A truck-sized crane's column turns on this part. Heights are from the top of the base plate. It runs in a 190 mm bronze bush from 0 to 66 and a 295 mm one from 504 to 556, and is lowered into both from above. The column's foot, 80 mm thick with a 285 mm bore, rests on it at 562, and is bevelled and welded to it right through. Two module 12 racks, 120 mm wide and centred at 378, push on opposite sides with 231 kN each; 461 mm of travel must turn the column 200°. Six 22 mm hoses and a cable rise through the middle. The crane tips it with 300 kNm. A code ring, 20 mm wide with a 225.2 mm bore, is bonded on at 198, below the pinion. Oil fills the housing above the lower bush and must stay there, and a keeper is screwed on from below, over a 3 mm shim that leaves the spindle 0.5 mm of float. The maker builds four a year, and its gear hobs stop at module 6.

461 mm for 200° means a pitch radius of 132 mm, so 22 teeth of module 12. Their tips measure 294 mm across, just under the upper journal's 294.8, so the pinion passes down through the upper bush and can be one piece with the shaft.

The weak place is the neck between teeth and upper journal, 239 mm across with a 100 mm bore for the hoses. The tipping moment has fallen to about 264 kNm there; over 1.3 million mm³ that is 203 MPa. I use 42CrMo4 and lead the neck into the journal with a 25 mm radius.

It is turned from hollow bar. The teeth are too coarse for the hobs, so they are milled gap by gap, with 4 mm root radii, then induction-hardened; the journals are ground. A groove in the lower journal takes an O-ring that holds the oil. The 285 mm spigot stands 12 mm above the foot for the weld, and four M12 threads below take the keeper. A 12 mm fillet alone would see about 550 MPa from the tipping moment, so the foot's bore is bevelled, which isn't drawn, and welded right through. 42CrMo4 cracks beside a cold weld: the joint is heated to about 250 °C first, and cools slowly under cover.

The model, in CadQuery:

```python
"""Spindle. The column's hollow spindle with the slew pinion."""

import math
import cadquery as cq

NECK_TOP = 1270
PLATFORM_T = 12
PLATFORM = NECK_TOP + PLATFORM_T
BASE_T = 20
BASE_TOP = PLATFORM + BASE_T
HOUSING_TOP = 1800
SEAT = 60
MODULE = 12
TEETH = 22
SHIFT = 0.25
BACKLASH = 0.8
ROOT_FILLET = 4
PINION_Z = 1680
PINION_W = 120
PITCH_R = MODULE * TEETH / 2
ROOT_R, TIP_R = PITCH_R + (SHIFT - 1.25) * MODULE, PITCH_R + (SHIFT + 1) * MODULE
UPPER_JOURNAL, LOWER_JOURNAL, JOURNAL_PLAY, SPINDLE_SHAFT, SPINDLE_BORE, NECK_FILLETS, THRUST_T, SPINDLE_BOLTS = 295, 190, 0.2, 225, 100, (3, 25), 8, 140
SPOT_FACE = 2
SPINDLE_SPIGOT, SPINDLE_FLOAT, SHIM_T, OIL_SEAL_AT, OIL_SEAL_GROOVE = 285, 0.5, 3, 55, (181.6, 6.6)  # O-ring 180 x 5, squeezed 16%: the groove's diameter and width
SPIGOT_LEAD = 2
FOOT_Z, FOOT_T = HOUSING_TOP + SEAT + THRUST_T - 2 * SPOT_FACE, 80
PIN_PLAY = 0.1
PITCH = {3: 0.5, 4: 0.7, 6: 1, 8: 1.25, 10: 1.5, 12: 1.75, 14: 2, 16: 2, 20: 2.5, 24: 3, 30: 3.5}


def tan(degrees):
    return math.tan(math.radians(degrees))


def cos(degrees):
    return math.cos(math.radians(degrees))


def polar(radius, degrees):
    return radius * cos(degrees), radius * cos(degrees - 90)


def heading(a, b):
    return math.degrees(math.atan2(b[1] - a[1], b[0] - a[0]))


def swung(point, degrees, about=(0, 0)):
    x, y = polar(math.hypot(*point), heading((0, 0), point) + degrees)
    return about[0] + x, about[1] + y


def tap_depth(size, reach):
    """Depth of a blind hole that takes a screw so far in."""
    return math.ceil(reach + 5 * PITCH[size])


def tooth_gap(z, length):
    """The space between two involute teeth, about +X. The root's fillets begin at the base circle."""
    base, half = PITCH_R * cos(20), (math.pi * MODULE + BACKLASH) / 4 - SHIFT * MODULE * tan(20)
    start = math.degrees(half / PITCH_R - tan(20)) + 20
    unwound = math.sqrt(((TIP_R + 1) / base) ** 2 - 1)
    flank = [swung((base, -base * roll), start + math.degrees(roll)) for roll in (unwound * k / 12 for k in range(13))]
    centre = swung((base, -ROOT_FILLET), start)
    root = [flank[0], swung((ROOT_FILLET, 0), 135, centre), (centre[0] - ROOT_FILLET, centre[1])]
    other_flank, other_root = [(x, -y) for x, y in flank], [(x, -y) for x, y in root]
    return (
        cq.Workplane("XY", origin=(0, 0, z))
        .moveTo(*root[2])
        .threePointArc(root[1], root[0])
        .spline(flank[1:], includeCurrent=True)
        .threePointArc((TIP_R + 1, 0), other_flank[-1])
        .spline(other_flank[-2::-1], includeCurrent=True)
        .threePointArc(other_root[1], other_root[2])
        .close()
        .extrude(length)
    )


SPINDLE_END, SPINDLE_COLLAR, SPINDLE_TOP = SHIM_T - SPINDLE_FLOAT, FOOT_Z - BASE_TOP, FOOT_Z + FOOT_T - BASE_TOP
PINION_LOW = PINION_Z - PINION_W / 2 - BASE_TOP
SPINDLE_SCREWS = [polar(SPINDLE_BOLTS / 2, 45 + 90 * k) for k in range(4)]


def spindle_blank():
    """The outside from the lower end up: journal, shaft, pinion blank, the cutter's run-out with its fillets, journal, and the spigot for the column's foot."""
    low, high, shaft, neck, spigot = (LOWER_JOURNAL - JOURNAL_PLAY) / 2, (UPPER_JOURNAL - JOURNAL_PLAY) / 2, SPINDLE_SHAFT / 2, ROOT_R - 0.5, (SPINDLE_SPIGOT - PIN_PLAY) / 2
    teeth, shoulder = PINION_LOW + PINION_W, HOUSING_TOP - BASE_TOP - 2
    small, large = NECK_FILLETS
    return (
        cq.Workplane("XZ")
        .moveTo(SPINDLE_BORE / 2, SPINDLE_END)
        .lineTo(low - 2, SPINDLE_END)
        .lineTo(low, SPINDLE_END + 2)
        .lineTo(low, 70)
        .lineTo(low + 2, 71)
        .lineTo(shaft, 170)
        .lineTo(shaft, 220)
        .lineTo(neck, PINION_LOW)
        .lineTo(TIP_R, PINION_LOW)
        .lineTo(TIP_R, teeth)
        .lineTo(neck + small, teeth)
        .tangentArcPoint((neck, teeth + small), relative=False)
        .lineTo(neck, shoulder - large)
        .tangentArcPoint((neck + large, shoulder), relative=False)
        .lineTo(high, shoulder)
        .lineTo(high, SPINDLE_COLLAR)
        .lineTo(spigot + SPIGOT_LEAD - 0.5, SPINDLE_COLLAR)
        .lineTo(spigot, SPINDLE_COLLAR + SPIGOT_LEAD - 0.5)
        .lineTo(spigot, SPINDLE_TOP + 12)
        .lineTo(SPINDLE_BORE / 2, SPINDLE_TOP + 12)
        .close()
        .revolve(360, (0, 0, 0), (0, 1, 0))
    )


gap = tooth_gap(PINION_LOW, PINION_W + 2 * NECK_FILLETS[0]).val()
gaps = cq.Workplane("XY").polarArray(0, 180 / TEETH, 360, TEETH).eachpoint(lambda place: gap.moved(place))

oil_seal_groove = (
    cq.Workplane("XY", origin=(0, 0, OIL_SEAL_AT - OIL_SEAL_GROOVE[1] / 2))
    .circle(LOWER_JOURNAL / 2)
    .circle(OIL_SEAL_GROOVE[0] / 2)
    .extrude(OIL_SEAL_GROOVE[1])
)

screw_holes = (
    cq.Workplane("XY", origin=(0, 0, SPINDLE_END))
    .pushPoints(SPINDLE_SCREWS)
    .circle(12 / 2)
    .extrude(tap_depth(12, 20))
)

result = spindle_blank().cut(gaps).cut(oil_seal_groove).cut(screw_holes)
```
